In the neck of a plastic housing, this part turns a hand-driven Tr 16 × 4 screw's rotation into travel and passes 370 N of spring force into the plastic. Let z = 0 be its lower face. The housing's pocket is 25.3 mm across and ends at z = 8 in a square shoulder with a 1.2 mm corner fillet; through the shoulder, which is 6 mm thick, goes a 20.8 mm hole. Two housing pegs, 3.9 mm in diameter, point inward at z = 3.2 on opposite sides, with their tips 10.7 mm from the axis. A small detent spring, 3 mm across, needs a footing 10 mm from the axis at z = 11.1. Grease from the thread must not reach the plastic. We need 10,000 a year, for -10 to 45 °C.

The load is modest for metal but has to reach the plastic evenly, so the nut's seat matters more than its strength. I turn it from 6061-T6 bar, which is light and, greased, good enough for a steel screw turned only by hand.

The body is 25 mm across and 8 mm long. Its upper edge has a 1.1 mm chamfer that clears the pocket's fillet, so the flat face sits square on the shoulder; the ring from 20.8 to 22.8 mm carries 370 / 68 = 5.4 MPa.

A nose 20 mm across runs 5.5 mm further, through the shoulder's hole. It keeps the grease off the plastic, lengthens the thread to 13.5 mm, and its side is the detent spring's footing. Two cross holes, 4.2 mm wide and 2.2 deep, take the pegs with 0.4 mm left beyond their tips. The lower edge has a small chamfer as a lead-in, and both thread mouths are opened for the screw.

The model, in build123d:

```python
"""Neck nut."""

import math
from build123d import *

BASE = (Align.CENTER, Align.CENTER, Align.MIN)
TOP = (Align.CENTER, Align.CENTER, Align.MAX)
POD_ROWS = [(0, 37, 17, 2.6, 0), (10, 38, 17, 2.6, 0), (20, 38, 17, 2.6, 0.3), (33, 37, 17, 2.5, 1.2), (45, 35.5, 16.5, 2.4, 2.2), (53, 33, 16.5, 2.3, 2.6), (59, 28, 16, 2.1, 2.2),
            (64, 22, 16, 2, 1), (68, 17.5, 16, 2, 0), (74, 16, 15.5, 2, 0), (81, 15, 15, 2, 0), (96.5, 14.8, 14.8, 2, 0)]
NECK_TOP = POD_ROWS[-1][0]
NECK_SHOULDER = 6
CAM_BASE = 14
ROLLER_D = 13
FORK_CROWN = 7
FORK_T = 3
SPRING_FREE = 49.8
PRELOAD = 5.8
SEAT_T = 2
THREAD_D, LEAD, THREAD_TIP, THREAD_DEPTH, THREAD_ENTRY = 16, 4, 1.45, 2.25, 1.3  # Tr 16 x 4; its ends are chamfered to the root
NUT_D, NUT_L, NUT_MOUTH, PEG_HOLE, PEG_AT = 25, 8, 16.8, (4.2, 2.2), 3.2  # the pegs stand low, clear of the shoulder's fillet
NUT_NOSE, NUT_EDGE = (20, 5.5), 1.1  # the nose keeps the thread's grease off the shells; the chamfer clears their fillet
LEAD_IN = 0.6  # chamfers on the nut's lower edge and on the end of its nose
ROLLER_X = CAM_BASE + ROLLER_D / 2
SPRING_FOOT = ROLLER_X + FORK_CROWN + FORK_T
SPRING_TOP = SPRING_FOOT + SPRING_FREE - PRELOAD
SCREW_FOOT = SPRING_TOP + SEAT_T
NUT_FOOT = NECK_TOP - NECK_SHOULDER - NUT_L


def sin(a):
    return math.sin(math.radians(a))


def cos(a):
    return math.cos(math.radians(a))


def tan(a):
    return math.tan(math.radians(a))


def polar(r, a):
    return Vector(r * cos(a), r * sin(a))


def turned(*outline):
    """A half section of (radius, z), revolved about z."""
    with BuildPart() as part:
        with BuildSketch(Plane.XZ):
            Polygon(*outline, align=None)
        revolve(axis=Axis.Z)
    return part.part


def thread_grooves(root, mouth, z, turns):
    """Turns of a right-hand trapezoidal groove from radius root to mouth; its middle passes +x at z."""
    wide = THREAD_TIP / 2 + abs(mouth - root) * tan(15)
    section = Face(Wire.make_polygon([(root, 0, -THREAD_TIP / 2), (mouth, 0, -wide), (mouth, 0, wide), (root, 0, THREAD_TIP / 2)]))
    one = Solid.sweep(section, Wire([Edge.make_helix(LEAD, LEAD, root)]), is_frenet=True)
    return [Pos(0, 0, z + k * LEAD) * one for k in range(turns)]


NUT_PHASE = (SCREW_FOOT + LEAD / 2 - NUT_FOOT) % LEAD


def nut_holes():
    """For the shells' pegs: angle, height, size and depth."""
    return [(a, PEG_AT, *PEG_HOLE) for a in (90, 270)]


r, bore, mouth, nose, top = NUT_D / 2, (THREAD_D - LEAD) / 2, NUT_MOUTH / 2, NUT_NOSE[0] / 2, NUT_L + NUT_NOSE[1]
with BuildPart() as nut:
    add(turned((bore, THREAD_ENTRY), (mouth, 0), (r - LEAD_IN, 0), (r, LEAD_IN), (r, NUT_L - NUT_EDGE), (r - NUT_EDGE, NUT_L), (nose, NUT_L),
               (nose, top - LEAD_IN), (nose - LEAD_IN, top), (mouth, top), (bore, top - THREAD_ENTRY)))
    for groove in thread_grooves(bore + THREAD_DEPTH, bore - 0.3, NUT_PHASE - 2 * LEAD, 6):
        add(groove, mode=Mode.SUBTRACT)
    for a, z, d, depth in nut_holes():
        with Locations(Plane(polar(r - depth, a) + Vector(0, 0, z), z_dir=polar(1, a))):
            Cylinder(d / 2, depth + 1, align=BASE, mode=Mode.SUBTRACT)
            Cone(0, d / 2, d / 2 / tan(59), align=TOP, mode=Mode.SUBTRACT)

result = nut.part
```
